- Pivot for a small swinging lock on a paper punch. The lock must stay wherever the thumb leaves it.
- Bracket wall: 2 mm thick, with a 4.2 mm hole.
- Outside the wall, flat against it: the lock, 1.2 mm thick, with a 3.1 mm hole.
- Inside the wall: a DIN 137 M4 wave washer, 9 mm across, 4.3 mm bore, 0.5 mm thick, to be held squeezed to a height of 0.7 mm.
- Load: up to 390 N across the axis, from the lock.
- Room: 4 mm inside the wall; outside, 3 mm beyond the lock.
- Never taken apart.
- 50,000 a year.

The friction depends on how far the washer is squeezed, and a plain rivet would leave that to the setting force. A shoulder fixes it instead: 2 mm for the wall plus 0.7 mm for the washer, 2.7 mm in all. The lock is clamped against the shoulder's end and turns with the rivet.

The shoulder is 3.9 mm thick and turns freely in the 4.2 mm hole. The tail is 3 mm. At 390 N its shear stress is 390 / 7.1 = 55 MPa, so soft C10C steel will do, and it has to be soft for the tail to be riveted over. The blank is cold headed and nickel plated before setting.

Inside, an 8 mm head, 1.3 mm high, covers most of the washer and stands 2 mm off the wall. The set head is 4.6 mm across and 1.2 mm high.

The model, in OpenSCAD:

```openscad
// Lock rivet. Its shoulder ends at z = 0 and sets the wave washer's gap.
// Given a plain tail's length: the rivet before it is set.

$fn = 96;

BRACKET_T = 2;
LOCK_T = 1.2;
TAIL_HEAD_D = 4.6;
TAIL_HEAD_H = 1.2;
TAIL_HEAD_FILLET = 0.9;
SHOULDER_D = 3.9;
TAIL_D = 3;
LOCK_HEAD_D = 8;
LOCK_HEAD_H = 1.3;
LOCK_HEAD_CHAMFER = 0.4;
WASHER_GAP = 0.7;
tail = 0; // 0: the rivet is set

shoulder = BRACKET_T + WASHER_GAP;

function arc(center, r, from, to) =
    let (n = ceil($fn * abs(to - from) / 360))
    [for (i = [0 : n])
        let (a = from + (to - from) * i / n)
        center + r * [cos(a), sin(a)]];

module rivet() {
    bottom = -shoulder - LOCK_HEAD_H;
    top = LOCK_T + TAIL_HEAD_H;

    lock_head_and_shoulder = [
        [0, bottom],
        [LOCK_HEAD_D / 2 - LOCK_HEAD_CHAMFER, bottom],
        [LOCK_HEAD_D / 2, bottom + LOCK_HEAD_CHAMFER],
        [LOCK_HEAD_D / 2, -shoulder],
        [SHOULDER_D / 2, -shoulder],
        [SHOULDER_D / 2, 0],
        [TAIL_D / 2, 0],
    ];
    plain_tail = [[TAIL_D / 2, tail], [0, tail]];
    set_tail = concat(
        [[TAIL_D / 2, LOCK_T], [TAIL_HEAD_D / 2, LOCK_T]],
        arc([TAIL_HEAD_D / 2 - TAIL_HEAD_FILLET, top - TAIL_HEAD_FILLET],
            TAIL_HEAD_FILLET, 0, 90),
        [[0, top]]
    );

    rotate_extrude()
        polygon(concat(lock_head_and_shoulder, tail ? plain_tail : set_tail));
}

rivet();
```
